Please design the panel that hides the right strut foot of a wearable arm-support frame.

Axes: x to the wearer's right from the middle of the back, y forward, z up. The foot's ball is at (106, 0, 100). Its strut leans 2° outward and tilts 10° each way. Screw heads round the ball reach back to y = -19, between x = 87 and 125. A guide collar on the strut starts at z = 177 at the middle one of five height settings, and 30 mm lower or higher at the end ones; the panel should hide everything below it.

Two panels lie over this one and are sewn to it. The middle panel's edge runs from x = 60 at z = 46 to x = 30 at z = 138. The side panel's edge, seen from the side, runs from y = -14 at z = 46 to y = 45 at z = 150. Seen from above, its inner face runs from x = 136 at y = -14 to x = 145 at y = 45. The lower hem is at z = 46 as far out as x = 104, then rises to about z = 60 at the side panel's edge.

Rain, -20 to 40 °C; 800 a year.

The panel must bend when the strut tilts, so it is 1 mm nylon cloth. It is cut hot, which seals the edges against fraying.

Its back stands about 2 mm clear of the nearest screw head and leans 4° toward the wearer as it rises. At the outer end it turns forward round a 12 mm corner to reach the side panel. Every face is flat or simply curved, so the panel unrolls to a flat pattern without stretching.

The top edge rises to a crest with rounded corners over the strut, at z = 216. At the highest setting the collar starts at z = 207: a peak at z = 184 would cover its start at the middle setting, but leave 23 mm of bare strut at the highest. The crest reaches 9 mm past that start. At z = 207 it spans x = 91 to 126, and the leaning strut is there at x = 110. From the crest the edge falls toward the middle of the back. Two slanting pleats, about 20 and 25 mm wide at the hem, narrow as they rise.

Both sewn edges run 10 mm under their neighbours, which leaves room for the stitching.

The model, in build123d:

```python
"""Waist wing right."""

import math
from functools import cache
from build123d import *

def sin(degrees):
    return math.sin(math.radians(degrees))


def cos(degrees):
    return math.cos(math.radians(degrees))


def tan(degrees):
    return math.tan(math.radians(degrees))


def polar(radius, degrees, centre=(0, 0)):
    return centre[0] + radius * cos(degrees), centre[1] + radius * sin(degrees)


def bearing_of(point, centre=(0, 0)):
    return math.degrees(math.atan2(point[1] - centre[1], point[0] - centre[0]))


BELT_FLAT = 62
BELT_BACK_R = 88
BELT_SIDE_X = BELT_FLAT + BELT_BACK_R
COVER_T = 1
TAPE_T = 3
SEAM_LAP = 10
WAIST_EDGE = [(116, 46, 40), (160, 76), (160, 128), (138, 150, 10), (124, 216, 10), (96, 216, 10), (62, 160, 60), (22, 138, 15)]  # the crest hides the strut up to the collar's highest place
WAIST_ZS, WAIST_Y, WAIST_TILT, WAIST_SWEEP, WAIST_CORNER_R, WAIST_SIDE, WAIST_END = (40, 222), -21, 4, 5, 12, (100, 81.5), 120
PLEATS, PLEAT_SLOPE, PLEAT_R = (((78, 10), (23, 5)), ((108, 13), (47, 5))), 15, 7
BULGE, BULGE_TOP, BULGE_CREST, BULGE_RISE = (48, 15), 143, 0.45, 0.22
SIDE_SEAM = ((-14, 46), (45, 150))  # (y, z)


def outline(corners):
    """A face through (x, y) corners; a third number is the corner's radius."""
    edges, ends = [], []
    for k, corner in enumerate(corners):
        p, radius = Vector(corner[:2]), corner[2] if len(corner) > 2 else 0
        a, b = ((Vector(corners[(k + step) % len(corners)][:2]) - p).normalized() for step in (-1, 1))
        half = math.radians(a.get_angle(b)) / 2
        ends.append((p + a * (radius / math.tan(half)), p + b * (radius / math.tan(half))) if radius else (p, p))
        if radius:
            edges.append(Edge.make_three_point_arc(ends[-1][0], p + (a + b).normalized() * (radius / math.sin(half) - radius), ends[-1][1]))
    edges += [Edge.make_line(a[1], b[0]) for a, b in zip(ends, ends[1:] + ends[:1]) if (a[1] - b[0]).length > 1e-6]
    face = Face(Wire(edges))
    return face if face.normal_at().Z > 0 else -face


def both_halves(half):
    """Corners for x >= 0, from the middle line round to the middle line, with their mirror images."""
    return [c for c in half if c[0]] + [(-c[0], *c[1:]) for c in reversed(half) if c[0]]


def meet(a, first, b, second):
    """Where the lines through two points, at two bearings, cross."""
    return polar(((b[0] - a[0]) * sin(second) - (b[1] - a[1]) * cos(second)) / sin(second - first), first, a)


def grown(corners, by):
    """A counter-clockwise outline, moved outward."""
    out = []
    for k, corner in enumerate(corners):
        first, second = bearing_of(corner, corners[k - 1]), bearing_of(corners[(k + 1) % len(corners)], corner)
        radius = max(corner[2] + math.copysign(1, sin(second - first)) * by, 0) if corner[2:] else 0
        out.append((*meet(polar(by, first - 90, corner), first, polar(by, second - 90, corner), second), radius))
    return out


def prism(plane, corners, by=0):
    with BuildPart() as part:
        with BuildSketch(plane):
            add(outline(grown(corners, by)))
        extrude(amount=600, both=True)
    return part.part


def slab(low, high):
    return [(low, -600), (high, -600), (high, 600), (low, 600)]


def tapered(plans, heights, by):
    """The solid between two plans whose sides are parallel in pairs, with its creases rounded."""
    plans = [grown(plan, by) for plan in plans]
    low, high = ([Vector(x, y, z) for x, y, _ in plan] for plan, z in zip(plans, heights))
    sides = [[low[k - 1], low[k], high[k], high[k - 1]] for k in range(len(low))]
    solid = Solid(Shell([Face(Wire.make_polygon(points)) for points in (low[::-1], high, *sides)]))
    for a, b, (_, _, radius) in zip(low, high, plans[0]):
        if radius:
            solid = solid.fillet(radius, [min(solid.edges(), key=lambda edge: (edge.center() - (a + b) / 2).length)])
    return solid


def trimmed(faces, region):
    return [part for face in faces for part in ShapeList(face.intersect(region) or []).faces()]


def panel(faces):
    with BuildPart() as part:
        first, *others = (Solid.thicken(face, COVER_T) for face in faces)
        add(first.fuse(*others, glue=True, tol=1e-3))
    return part.part


def wing_y(x, z):
    return WAIST_Y + z * tan(WAIST_TILT) - x * tan(WAIST_SWEEP)


def waist_plan(z, bulge):
    """The right half, from the middle round to the belt's side; without the bulge it runs straight on to the middle."""
    def between(low, high, top):
        return low + (high - low) * (z - WAIST_ZS[0]) / (top - WAIST_ZS[0])
    half, side = between(*BULGE, BULGE_TOP), (BELT_SIDE_X + TAPE_T - COVER_T, WAIST_SIDE[0])
    plan = [(BULGE_CREST * half, wing_y(half, z) - BULGE_RISE * half, 18), (half, wing_y(half, z), PLEAT_R)] if bulge else [(0, WAIST_END + 5), (0, wing_y(0, z))]
    for low, high in PLEATS:
        x, width = (between(a, b, WAIST_ZS[1]) for a, b in zip(low, high))
        plan += [(x + way * width, wing_y(x + way * width, z) - (0 if way else width * tan(PLEAT_SLOPE)), PLEAT_R) for way in (-1, 0, 1)]
    return plan + [(*meet((0, wing_y(0, z)), -WAIST_SWEEP, side, WAIST_SIDE[1]), WAIST_CORNER_R), (*side, 30), (side[0], WAIST_END + 5)]


@cache
def waist_last(level, bulge=False):
    heights = (WAIST_ZS[0], BULGE_TOP) if bulge else WAIST_ZS
    return tapered([both_halves(waist_plan(z, True)) if bulge else waist_plan(z, False) for z in heights], heights, level)


def waist_trim(by=0):
    return prism(Plane.XZ, both_halves(WAIST_EDGE), by) & prism(Plane.YZ, slab(-WAIST_END, WAIST_END))


def arch(by):
    """The middle panel's bulge, between its seams with the right and left wings."""
    return prism(Plane.XZ, both_halves([(BULGE[0], WAIST_ZS[0] + 1), (BULGE[1], BULGE_TOP - 1)]), by)


def behind_side_seam(by):
    (y0, z0), (y1, z1) = SIDE_SEAM
    seam = [meet((y0, z0), bearing_of((y1, z1), (y0, z0)), (0, z), 0) for z in WAIST_ZS]
    return prism(Plane.YZ, [(-WAIST_END, WAIST_ZS[0]), *seam, (-WAIST_END, WAIST_ZS[1])], by)


def waist_wing():
    return trimmed(waist_last(0).faces(), (waist_trim() & behind_side_seam(SEAM_LAP)) - arch(3))


@cache
def make_waist_wing_right():
    return panel(waist_wing())


result = make_waist_wing_right()
```
